- Front half of the left shoulder of a robot figure. With a rear half it encloses the arm's top and joins it rigidly to the torso.
- Datum: the shoulder point. The arm's axis leans 30 degrees forward from the plumb; the halves part in the plane of that axis and the shoulder's crosswise axis.
- Arm: a 30 mm neck with a 38 mm bead, from 7 to 11 mm down the axis; the bead slopes back to the neck at 3 and 15 mm, and from 18 mm down the arm widens. The bead has a 3 mm hole in front, 9 mm down.
- Torso: upright, its wall from 36 to 38.5 mm inward. It closes from front and back on a 30.2 mm round seat on the crosswise axis. Inside it, a screw boss faces backward, 46.5 mm inward and 28 mm ahead of that axis.
- A 14 x 16 mm touch electrode goes behind the front skin; its lead runs into the torso.
- Load: 20 N level pull at the hand, 217 mm below.
- Indoors, visible; 2,000 a year.

The pull tries to turn the shoulder in its seat: 20 N x 217 mm = 4.3 N m. A round stub would hold that only by friction and by the tab, which reaches into the torso and is screwed to the boss. At 28 mm from the axis the screw would take 155 N if nothing else helped, and the tab won't hold that. Its root is a web 9 mm wide and 1.85 mm thick, and the screw pulls 5 mm beside it: 155 N x cos 30° x 5 mm = 670 N mm of twist, or 3 x 670 / (9 x 1.85²) = 65 MPa in shear, where ABS bears about 25 MPa. So the stub is a hexagon, 30 mm across flats, with two of its corners on the shoulder's parting. The six flats take about 4.3 N m / (6 x 8 mm) = 90 N each. Spread over some 2 mm beside each corner, on the torso's 2.5 mm wall, that is 18 MPa, where ABS bears about 40 MPa in compression.

The tab only keeps the shoulder in place. The seat's 0.2 mm of play lets the stub turn 0.67 degrees each way from its middle before its flats bear. If the tab is screwed down at one end of that play, a pull the other way turns the stub 1.33 degrees, which moves the tab 0.65 mm at the screw. Its web, free over about 8 mm, then twists by 0.65 mm x cos 30° / 5 mm = 0.113, or 800 MPa x 0.113 x 1.85 / 8 = 21 MPa in shear, which is close to the 25 MPa that ABS bears, but under it. The joint is still to be tested at 4.3 N m.

This stub doesn't enter a round seat. The torso's designer is asked to make the seat a hexagon, 30.2 mm across flats, with level flats above and below, so that the torso still closes from front and back. The rear half's designer is asked for the other half of the stub.

The part is an ABS moulding with 2.5 mm walls, which also let the electrode sense a hand. Half a hexagonal tube, 30 mm across flats and with a 38 mm flange inside the torso, forms the stub; the lead runs through it.

A half collar under the arm's bead carries the arm, and a moulded pin enters the bead's hole to stop it turning. Two bosses take the rear half's screws. The tab is square to the torso, 30 degrees off the mould's pull, so its hole is drilled afterwards.

The part in CadQuery (millimetres):

```python
"""Left shoulder front, about the shoulder point: x outward, y up the arm's leaning axis, z forward and square to the parting."""

import math
import cadquery as cq

WALL = 2.5
DRAFT = 1.5
RIB_DRAFT, PIN_DRAFT = 0.6, 0.52
SCREW, PILOT = 2.9, 2.3  # thread-forming screws
SHOULDER_X = 133
ARM_LEAN = 30
CAP_RIM = [(28.5, -90, 5), (28.5, 35.5, 46), (-35.7, 35.5, 16), (-35.7, -90, 5)]
CAP_CROWN = [(-2, -70, 3), (-2, 4, 12), (-20, 4, 5), (-20, -70, 3)]
CAP_DEPTH, CAP_FULL, CAP_HEM, CAP_HEM_SLOPE = 31, 0.85, -37, 11
ARM_NECK_R = 15
ARM_NECK = [((0, -3), 0), ((-7, -11), 4), ((-15, -18), 0)]  # rings: from and to along the arm's axis, and how far they stand out
ARM_KEY_Z, ARM_KEY_D = -9, 3  # a pin in the shoulder keeps the arm from turning
TORSO_JOINT = 28
SPIGOT_ACROSS, SPIGOT_FLANGE, SPIGOT_X = 30, 38, -40.2  # the stub is a hexagon, so far across its flats, and can't turn in the torso
CAP_SCREWS, CAP_JOINT, CAP_RIB_Y = [(-19, 19), (9, 10)], 10, -15.3
TAB_SCREW_X, TAB_END, TAB_HALF = 86.5, 4, 4.5  # a tab on each shoulder is screwed to the torso's front
STEPS = 32  # from section to section of a blend


def tan(angle):
    return math.tan(math.radians(angle))


def corner_arcs(corners, inset=0, z=0):
    """Start, corner, end and weight of each arc of an anticlockwise outline of (x, y, radius), moved inward by inset."""
    points, arcs = [cq.Vector(x, y, z) for x, y, _ in corners], []
    for k, (point, (_, _, radius)) in enumerate(zip(points, corners)):
        come = (point - points[k - 1]).normalized()
        go = (points[(k + 1) % len(points)] - point).normalized()
        turn = math.atan2(come.cross(go).z, come.dot(go))
        corner = point + cq.Vector(0, 0, 1).cross(come + go).normalized() * (inset / math.cos(turn / 2))
        reach = max(radius - inset * math.copysign(1, turn), 0.5) * abs(math.tan(turn / 2))
        arcs.append((corner - come * reach, corner, corner + go * reach, math.cos(turn / 2)))
    return arcs


def conic(start, corner, end, weight, t):
    """The point at t, from 0 to 1, of a conic arc."""
    a, b, c = (1 - t) ** 2, 2 * weight * t * (1 - t), t**2
    return (start * a + corner * b + end * c) * (1 / (a + b + c))


def outline(arcs):
    """The outline as lines and arcs."""
    edges = []
    for (start, corner, end, weight), following in zip(arcs, arcs[1:] + arcs[:1]):
        edges.append(cq.Edge.makeThreePointArc(start, conic(start, corner, end, weight, 0.5), end))
        edges.append(cq.Edge.makeLine(end, following[0]))
    return cq.Wire.assembleEdges(edges)


def cushion(rim, crown, z0, z1, full, inset=0, draft=DRAFT):
    """A conic blend from the rim at z0 to a flat crown at z1. full: 0.7 is a quarter ellipse, 3 nearly square."""
    z1 -= inset
    rows = [
        corner_arcs(rim, inset, z0),
        corner_arcs(rim, inset + (z1 - z0) * tan(draft), z1),
        corner_arcs(crown, inset / 4, z1),
    ]
    sections = []
    for i in range(STEPS + 1):
        arcs = []
        for low, middle, high in zip(*rows):
            start, corner, end = (conic(low[j], middle[j], high[j], full, i / STEPS) for j in range(3))
            arcs.append((start, corner, end, low[3]))
        sections.append(outline(arcs))
    blend = cq.Solid.makeLoft(sections)
    # each side gets a surface of its own, so that they stay separate faces
    shell = cq.Shell.makeShell([face.copy() for face in blend.Faces()])
    return cq.Workplane(obj=cq.Solid.makeSolid(shell))


def peg(x, y, z0, z1, d, draft):
    """A round from z0, where it is d across, to z1; it widens by the draft."""
    length = abs(z1 - z0)
    way = cq.Vector(0, 0, math.copysign(1, z1 - z0))
    return cq.Workplane(obj=cq.Solid.makeCone(d / 2, d / 2 + length * tan(draft), length, cq.Vector(x, y, z0), way))


def rib(x0, x1, y0, y1, tip, root, draft=RIB_DRAFT):
    """A wall that has these sizes at its tip and thickens toward its root."""
    across, along, grow = abs(x1 - x0), abs(y1 - y0), 2 * abs(root - tip) * tan(draft)
    return (
        cq.Workplane("XY", origin=((x0 + x1) / 2, (y0 + y1) / 2, tip))
        .rect(across, along)
        .workplane(offset=root - tip)
        .rect(across + grow, along + grow)
        .loft(ruled=True)
    )


def boss(x, y, tip, root):
    """It has a cored hole for a thread-forming screw."""
    return peg(x, y, tip, root, 2.1 * SCREW, RIB_DRAFT).cut(peg(x, y, tip, root, PILOT + 0.08, -PIN_DRAFT))


def key_pin(x, y, skin, root, hole):
    """It stands 4 deep in a hole in a blown neck, and has a lead-in."""
    return peg(x, y, skin - 3.5, root, hole - 0.2, PIN_DRAFT).union(peg(x, y, skin - 3.5, skin - 4, hole - 0.2, -45))


def beyond(plane, size=400):
    """All that lies on that side of a plane."""
    return cq.Workplane(plane).rect(2 * size, 2 * size).extrude(size)


def cap_form(inset=0):
    return cushion(CAP_RIM, CAP_CROWN, 0, CAP_DEPTH, CAP_FULL, inset)


# under the screw's head, square to the torso
TAB_AT = cq.Location((0, 0, 0), (1, 0, 0), ARM_LEAN) * cq.Location((TAB_SCREW_X - SHOULDER_X, 0, TORSO_JOINT - WALL))
FLANGE_FACES = (SPIGOT_X - 0.25, SPIGOT_X - WALL + 0.25)
ARM_BEAD_R = ARM_NECK_R + ARM_NECK[1][1]


def tab_prism(x0, x1, wider, height):
    """Along the shoulder's pull, from its parting up to a face of the tab."""
    y = (TAB_AT * cq.Location((0, 0, WALL / 2))).toTuple()[0][1]
    prism = rib(x0, x1, y - TAB_HALF - wider, y + TAB_HALF + wider, TORSO_JOINT + 2, 0)
    return prism.cut(beyond(cq.Plane(TAB_AT * cq.Location((0, 0, height)))))


def half_hexagon(x0, x1, across):
    """Half a hexagonal bar along x, so far across its flats; two of its corners lie on the parting."""
    r = across / math.sqrt(3)
    corners = [(r, 0), (r / 2, across / 2), (-r / 2, across / 2), (-r, 0)]
    return cq.Workplane("YZ", origin=(x0, 0, 0)).polyline(corners).close().extrude(x1 - x0)


def spigot():
    """Half of the stub that the torso's halves close on, with its flange and the tab."""
    flange = (
        cq.Workplane("YZ", origin=(SPIGOT_X, 0, 0))
        .circle(SPIGOT_FLANGE / 2)
        .extrude(-WALL)
        .intersect(rib(*FLANGE_FACES, -25, 25, TORSO_JOINT + 2, 0, 0.5))
    )
    return (
        flange.union(tab_prism(TAB_SCREW_X - SHOULDER_X - TAB_END, FLANGE_FACES[0] - 0.15, 0, WALL))
        .cut(tab_prism(-80, FLANGE_FACES[1], 0.5, 0))
        .union(half_hexagon(CAP_RIM[2][0] + 2.6, SPIGOT_X - 1, SPIGOT_ACROSS))
    )


spigot_bore = half_hexagon(CAP_RIM[2][0] + 5.6, -100, SPIGOT_ACROSS - 2 * WALL)
cap_hem = beyond(cq.Plane((0, CAP_HEM, 0), (1, tan(CAP_HEM_SLOPE), 0), (tan(CAP_HEM_SLOPE), -1, -tan(1))))

form = cap_form(WALL / 2)
collar = rib(-40, 30, CAP_RIB_Y, CAP_RIB_Y - 2, 0, CAP_DEPTH, 0.5).cut(
    cq.Workplane("XZ").circle(ARM_NECK_R + 0.15).extrude(30)
)
walls = [boss(x, y, CAP_JOINT, CAP_DEPTH) for x, y in CAP_SCREWS]
walls += [key_pin(0, ARM_KEY_Z, ARM_BEAD_R, CAP_DEPTH, ARM_KEY_D), collar]
tab_hole = cq.Workplane(cq.Plane(TAB_AT)).workplane(offset=-1).circle((SCREW + 0.4) / 2).extrude(WALL + 2)

cap = cap_form().union(spigot()).cut(cap_form(WALL)).cut(spigot_bore).cut(cap_hem)
for wall in walls:
    cap = cap.union(wall.intersect(form))

result = cap.cut(tab_hole)
```
